In this switch a spring-driven cam knocks a crank over, and the crank moves the contacts. Design the crank; 30,000 a year.

Heights count from its underside, which runs 0.1 mm above a frame plate. It turns freely on an 8 mm shaft journal, 23° to each side. At 27 mm radius it carries a riveted pin with a 6 mm tail, pointing down.

The cam turns about the same axis, higher up. Its two plates lie at 10.2 to 12.7 mm and 16.1 to 18.6 mm. Each has a hub of 13 mm radius and two horns reaching 19.5 mm. The horns must strike the crank on the side opposite the pin, on flat faces 5 mm to each side of its centreline. A loose spacer, 20 mm across, fills the height between crank and cam.

There are 16,000 blows in its life. The worst load is a welded contact with the handle forced: 35 N m from cam to pin.

The push comes in well above the arm that passes it on. One strip of cold-forming steel S355MC, 3.5 mm thick, does both: a flat arm with a dog bent up from its end. It is stamped in a progressive die. The dog's edges stay unhardened, so their wear over 16,000 blows is to be tested.

The dog stands 15.5 mm from the axis, 2.5 mm clear of the cam's hub, and is 18.2 mm high, so it meets both cam plates. Between the horns it is 10 mm wide.

Forced, the horns push with 35 / 0.0172 = 2,030 N, on average 8 mm above the bend. A dog 10 mm wide all the way down would see 2,030 × 8 / 58 = 280 MPa there, in steel already strained by bending. Below the cam there is room, so the root is 26 mm wide and sees 41 MPa. Within the dog, the step, at 9.3 mm, sees the most: 2,030 × 5 / 58 = 175 MPa.

The step's height follows from the 0.6 mm radius in its corners, which ends at 9.9 mm, 0.3 mm below the cam. With the step at 9.9 mm, the stress there would be lower, 154 MPa, but the radius would end at 10.5 mm. The cam begins at 10.2 mm, so the lower horns would strike the radius and not the flat face.

The flat arm sees more than the dog. The push acts 12.5 mm above the arm's middle and twists it with 2,030 × 12.5 = 25,400 N mm. If the arm took that alone, it would see 25,400 / (0.305 × 26 × 3.5²) = 260 MPa in shear, and this steel yields at about 205 MPa. The frame plate, 0.1 mm below, bears part of the twist; how much is not worked out. The forced load is therefore to be tested, and the crank must still turn freely after it.

The bend has an inner radius of 2.8 mm, 0.8 times the thickness. Plain structural S355 could crack there, hence the cold-forming grade. The arm narrows toward the pin, where the load's lever ends.

The model, in build123d:

```python
"""Crank."""

from build123d import *

RUN = 0.15
CUT = Mode.SUBTRACT
SIDES = (-1, 1)
HEIGHT = 42
CRANK_R = 27
PLATE_T = 2
CRANK_T, CRANK_BEND, DOG_R, DOG_W, DOG_ROOT, DOG_SHOULDER = 3.5, 2.8, 15.5, 10, 26, 9.3
CRANK_PIN_TAIL = 6
CAM_T = 2.5
CAM_GAP = 3.4
JOURNAL_D = 8
FRAME_Z = HEIGHT + PLATE_T
CRANK_Z, SPRING_Z = FRAME_Z + 0.1, 58.5
CAM_Z = [SPRING_Z - CAM_GAP / 2 - CAM_T, SPRING_Z + CAM_GAP / 2]


def outline(*corners, mode=Mode.ADD):
    """A polygon in the open sketch; a corner's third number is its radius."""
    with BuildSketch() as shape:
        Polygon(*[c[:2] for c in corners], align=None)
        for x, y, r in (c for c in corners if len(c) == 3):
            fillet(shape.vertices().sort_by_distance((x, y, 0))[0], r)
    face = shape.face()
    add(face if face.normal_at().Z > 0 else -face, mode=mode)


def both(*half):
    """Corners of the +x side, followed by their mirror images."""
    return [*half, *[(-x, *rest) for x, *rest in half[::-1]]]


DOG_H = CAM_Z[1] + CAM_T - 0.4 - CRANK_Z


def crank_plan(*dog):
    with BuildSketch() as plan:
        outline(*both((8.5, -CRANK_R - 8, 7), (DOG_ROOT / 2, 0, 10), *dog))
        Circle((JOURNAL_D + RUN) / 2, mode=CUT)
        with Locations((0, -CRANK_R)):
            Circle((CRANK_PIN_TAIL + 0.1) / 2, mode=CUT)
    return plan.sketch


root = DOG_R - CRANK_BEND
with BuildPart() as crank:
    extrude(crank_plan((DOG_ROOT / 2, root)), CRANK_T)
    with BuildSketch(Plane.YZ):  # the dog, bent up
        outline((root - 0.5, 0), (DOG_R + CRANK_T, 0, CRANK_BEND + CRANK_T), (DOG_R + CRANK_T, DOG_H), (DOG_R, DOG_H), (DOG_R, CRANK_T, CRANK_BEND), (root - 0.5, CRANK_T))
    extrude(amount=DOG_ROOT / 2, both=True)
    with BuildSketch(Plane.XZ):  # it narrows to stand between the cam's horns; the step's radius ends below them
        with Locations(*[(i * (DOG_W + DOG_ROOT) / 2, DOG_SHOULDER + DOG_H / 2) for i in SIDES]):
            RectangleRounded(DOG_ROOT, DOG_H, 0.6)
    extrude(amount=-2 * DOG_R, mode=CUT)

result = crank.part
```
